The part holds the top of a drone's landing leg under a beam of the body. A bent leg must come out with hand tools while this part stays.

- Datum: middle of the screw pattern on the beam's flat underside, which is 38.1 mm wide and centred on it; x outboard.
- Screws: four M4 at (±10, ±20), from below, into threads above the beam. They must not slacken over the years.
- Leg: aluminium tube, 22.2 mm outside, splayed outboard by 15 degrees. Its axis meets the underside at x = -2.6. The tube begins 32 mm down the axis and has a 2.3 mm hole on its inboard side at 40 mm.
- Load: 383 N upward at the foot, 146 mm outboard of the axis's top, in a 3 g landing.
- Mud, fertiliser, hosing.
- Yearly: 12,000.

A landing puts 383 N x 0.146 m = 56 N m on the beam's face. The inboard pair of screws then pulls with about 0.9 kN each, which M4 bears easily. The nylon between them would creep, though, so the 4.5 mm flange has 6 mm holes for steel limiters that carry the screws' preload past it.

The socket is moulded in PA6-GF30, parted through the leg's axis. The barrel is 29.6 mm across, with a wall of about 3.7 mm, and runs 66 mm down the axis, so the leg sits 34 mm deep. Where the leg begins, the barrel has about 52.6 N m / 1,737 mm3 = 30 MPa. Gussets spread this into the flange.

A 1.6 mm slit with two M4 clamp screws grips the leg. A 3.2 mm hole at 40 mm takes the screw that sets the leg's depth and turn; with this out and the clamp loosened, the leg is free. The flange's holes lie at the splay, across the mould's pull, so a jig drills them.

CAD program (FreeCAD, mm):

```python
"""Leg socket. Origin where the leg's axis meets the beam's underside, 2.6 mm inboard of the brief's datum; z runs down the leg, x points outboard, square to it. The flange lies across the leg at the splay."""

import math
import FreeCAD as App
import Part
from FreeCAD import Vector

DRAFT = 1
DEEP_DRAFT = 0.6
SLIT = 1.6
BODY_Z = 566
BEAM_X = 146
TRACK = 578
SPLAY = 15
GEAR_D = 22.225
FOAM_D = 45
SOCKET_FLANGE, SOCKET_L, SOCKET_EARS = 4.5, 66, (43, 58)
LEG_BOLTS = [(x, y) for x in (-10, 10) for y in (-20, 20)]
LIMITER_D = 6


def tan(angle):
    return math.tan(math.radians(angle))


def rect(x0, x1, y0, y1, radius=0):
    return [(x0, y0, radius), (x1, y0, radius), (x1, y1, radius), (x0, y1, radius)]


def corners(points):
    """Each corner of a convex, anticlockwise outline: its point, its radius, and the directions that lead in and out."""
    spots = [Vector(p[0], p[1], 0) for p in points]
    out = []
    for k, p in enumerate(spots):
        radius = points[k][2] if len(points[k]) > 2 else 0
        a = (p - spots[k - 1]).normalize()
        b = (spots[(k + 1) % len(spots)] - p).normalize()
        out.append((p, radius, a, b))
    return out


def inset(points, by):
    out = []
    for p, radius, a, b in corners(points):
        q = p + Vector(-a.y - b.y, a.x + b.x, 0) * (by / (1 + a.dot(b)))
        out.append((q.x, q.y, radius and max(radius - by, 0.3)))
    return out


def sketch(points, z=0):
    """A closed outline; a point's third value rounds that corner."""
    up, runs, edges = Vector(0, 0, z), [], []
    for p, radius, a, b in corners(points):
        half = math.acos(max(min(a.dot(b), 1), -1)) / 2
        back = radius * math.tan(half)
        middle = p + (b - a).normalize() * (radius * (1 / math.cos(half) - 1)) + up if radius else None
        runs.append((p - a * back + up, middle, p + b * back + up))
    for run, after in zip(runs, [*runs[1:], runs[0]]):
        if run[1] is not None:
            edges.append(Part.Arc(*run).toShape())
        if (run[2] - after[0]).Length > 1e-5:
            edges.append(Part.LineSegment(run[2], after[0]).toShape())
    return Part.Wire(edges)


def prism(points, z0, z1, draft=DRAFT, on=App.Placement()):
    """The outline at z0, extruded to z1 and drawn in by the draft."""
    if draft:
        solid = Part.makeLoft([sketch(points, z0), sketch(inset(points, abs(z1 - z0) * tan(draft)), z1)], True, True)
    else:
        solid = Part.Face(sketch(points, z0)).extrude(Vector(0, 0, z1 - z0))
    return solid.transformed(on.toMatrix())


def pin(x, y, z0, z1, d, draft=DRAFT, on=App.Placement()):
    """A round of diameter d at z0, drawn in toward z1."""
    base, way, high = Vector(x, y, z0), Vector(0, 0, 1 if z1 > z0 else -1), abs(z1 - z0)
    if draft:
        solid = Part.makeCone(d / 2, d / 2 - high * tan(draft), high, base, way)
    else:
        solid = Part.makeCylinder(d / 2, high, base, way)
    return solid.transformed(on.toMatrix())


def turned(profile):
    """A profile of (radius, height) revolved about z."""
    points = [Vector(r, 0, z) for r, z in profile]
    return Part.Face(Part.makePolygon(points + points[:1])).revolve(Vector(0, 0, 0), Vector(0, 0, 1), 360)


def barrel(d, bore, z0, z1, cone=0.6):
    """The solid round a bore, with ends that are coned for draft."""
    return turned([(0, z0), (bore / 2, z0), (d / 2, z0 + cone), (d / 2, z1 - cone), (bore / 2, z1), (0, z1)])


ALONG_X = App.Placement(Vector(0, 0, 0), App.Rotation(Vector(1, 1, 1), 120))  # sketch in (y, z)
FRONT_VIEW = App.Placement(Vector(0, 0, 0), App.Rotation(Vector(1, 0, 0), 90))  # sketch in (x, z), extruded toward -y
SKID_Z = FOAM_D / 2
LEG_TOP_X = TRACK / 2 - (BODY_Z - SKID_Z) * tan(SPLAY)
LEG_FROM = 32
LEG_SCREW_AT = 40
GEAR_BORE = GEAR_D + 0.05
splay = App.Rotation(Vector(0, 1, 0), -SPLAY)
FLANGE_FACE = App.Placement(splay.multVec(Vector(BEAM_X - LEG_TOP_X, 0, 0)), splay)
SOCKET_EAR_X = 19
SOCKET_SECTION = [(-18.3, SOCKET_FLANGE + 0.2), (-19, 2.1), (-19, -2), (19, -2), (19, SOCKET_FLANGE + 0.2)]  # of the flange, with a flat for the gate

r = GEAR_BORE / 2
socket_bore = turned([(0, LEG_FROM), (r, LEG_FROM), (r, SOCKET_L - 0.6), (r + 0.6, SOCKET_L), (r + 0.6, SOCKET_L + 1), (0, SOCKET_L + 1)])
socket_relief = pin(0, 0, LEG_FROM, -12, GEAR_D - 2.4, -DRAFT)
socket_slit = Part.makeBox(30, SLIT, SOCKET_L + 1 - (SOCKET_EARS[0] - 10), Vector(0, -SLIT / 2, SOCKET_EARS[0] - 10))
socket_locator = pin(0, LEG_SCREW_AT, -GEAR_D / 2 + 1, -80, 3.2, 0, ALONG_X)
above_flange = Part.makeBox(400, 400, 100, Vector(-200, -200, -100)).transformed(FLANGE_FACE.toMatrix())

drilled = True

flange = FLANGE_FACE * FRONT_VIEW
web = [(10, 2), (20, 2), (SOCKET_EAR_X + 4, LEG_FROM), (10, LEG_FROM)]
solids = []
cuts = [above_flange, socket_bore, socket_relief, socket_slit, socket_locator]
for way in (1, -1):
    solids.append(prism(SOCKET_SECTION, 0, way * 27, DEEP_DRAFT, flange))
    solids.append(prism(web, 0, way * 1.5, DRAFT, FRONT_VIEW))
    solids.append(prism(rect(10, SOCKET_EAR_X + 6, SOCKET_EARS[0] - 7, SOCKET_L - 2, 2), 0, way * 4.8, DRAFT, FRONT_VIEW))
    gusset = prism(rect(-1.6, 1.6, 0, 40), 0, way * 27, DEEP_DRAFT, FRONT_VIEW)
    solids.append(gusset.common(prism([(-26, 0), (26, 0), (13, 30), (-13, 30)], -2, 2, 0, ALONG_X)))
    cuts += [pin(SOCKET_EAR_X, z, 0, way * 8, 4.5, -DRAFT, FRONT_VIEW) for z in SOCKET_EARS]
if drilled:
    cuts += [pin(x, y, -1, SOCKET_FLANGE + 0.1, LIMITER_D, 0, FLANGE_FACE) for x, y in LEG_BOLTS]

socket = barrel(GEAR_D + 7.4, GEAR_BORE, -8, SOCKET_L).multiFuse(solids).removeSplitter()
for tool in cuts:
    socket = socket.cut(tool)

result = socket.removeSplitter()
Part.show(result)
```
